- Job: at the foot of a reflux condenser's coil, turns the cooling water from a down tube into the coil. Condensate also gathers on it, so it needs one clear lowest point.
- Datum: the condenser's axis at the height of the coil's lower end. Y points to that end, Z up.
- Coil end: X 0, Y 12, Z 0; this part leaves it toward +X.
- Down tube's end: X -5.5, Y 3.9, Z -25.0. There this part must point upward at 38° to the horizontal, on a bearing of 107° from +X toward +Y.
- The coil and the down tube are glass tube, 7 mm outside, 4.6 mm bore, fused on.
- A solid glass drip nib, 4.6 mm across at its root, is fused on under this part's lowest point.
- Room: 36.8 mm bore down to Z -23, narrowing to 22.8 mm at Z -38.
- Bends and the straights between them: 10.5 mm or more.
- 0.5 bar water inside; vapour up to 200 °C outside.
- 2,000 a year.

The tube has to leave the coil's circle, drop and come back up inside it, within a 36.8 mm bore. A simple U straight off the coil would swing out toward the wall. The path therefore begins with an 85° knee that turns inward and down at 45°. A 10.5 mm straight follows, the shortest the bench can hold, then a 170° loop that ends facing the down tube.

All bends have a 10.5 mm radius. The part stays within 16 mm of the axis and clears the wall by 2.6 mm. The loop is tilted, so it has a single lowest point about 3 mm off the axis, where liquid collects.

Borosilicate tube of 7 × 1.2 mm matches the coil and the down tube and is bent hot. The lower seam lies about 20 mm below the coil, in the open, where a flame reaches it.

The model, in FreeCAD:

```python
"""Bottom bend."""

import FreeCAD as App
import Part
from FreeCAD import Vector

TUBE_D = 7
TUBE_WALL = 1.2
BEND_R = CLAMP_L = 1.5 * TUBE_D  # the tightest bend, and the shortest straight between two bends
COIL_R = 12
KNEE_ANGLE, KNEE_TILT, LOOP_TURN, LOOP_ANGLE = 85, 45, 35, 170  # the bottom bend dives inside the coil's outline


def tube_section(start, heading):
    outer = Part.Face(Part.Wire(Part.makeCircle(TUBE_D / 2, start, heading)))
    inner = Part.Face(Part.Wire(Part.makeCircle(TUBE_D / 2 - TUBE_WALL, start, heading)))
    return outer.cut(inner).Faces[0]


def arc(start, heading, toward, angle):
    """The tightest bend, from start along heading and toward one side.

    Returns the tube, its end point, its end heading and the bend's center.
    """
    side = (toward - heading * heading.dot(toward)).normalize()
    center = start + side * BEND_R
    axis = heading.cross(side)
    turn = App.Rotation(axis, angle)
    tube = tube_section(start, heading).revolve(center, axis, angle)
    return tube, center + turn.multVec(start - center), turn.multVec(heading), center


def straight(start, heading, length):
    return tube_section(start, heading).extrude(heading * length)


def bottom_bend():
    """The bottom bend, from the coil's lower end at (0, COIL_R, 0)."""
    tilt = App.Rotation(Vector(1, 0, 0), KNEE_TILT)
    knee, knee_end, heading, center = arc(
        Vector(0, COIL_R, 0), Vector(1, 0, 0), tilt.multVec(Vector(0, -1, 0)), KNEE_ANGLE
    )
    leg = straight(knee_end, heading, CLAMP_L)
    toward = App.Rotation(heading, LOOP_TURN).multVec(center - knee_end)
    loop = arc(knee_end + heading * CLAMP_L, heading, toward, LOOP_ANGLE)[0]
    return knee.fuse(leg).fuse(loop).removeSplitter()


result = bottom_bend()
Part.show(result)
```
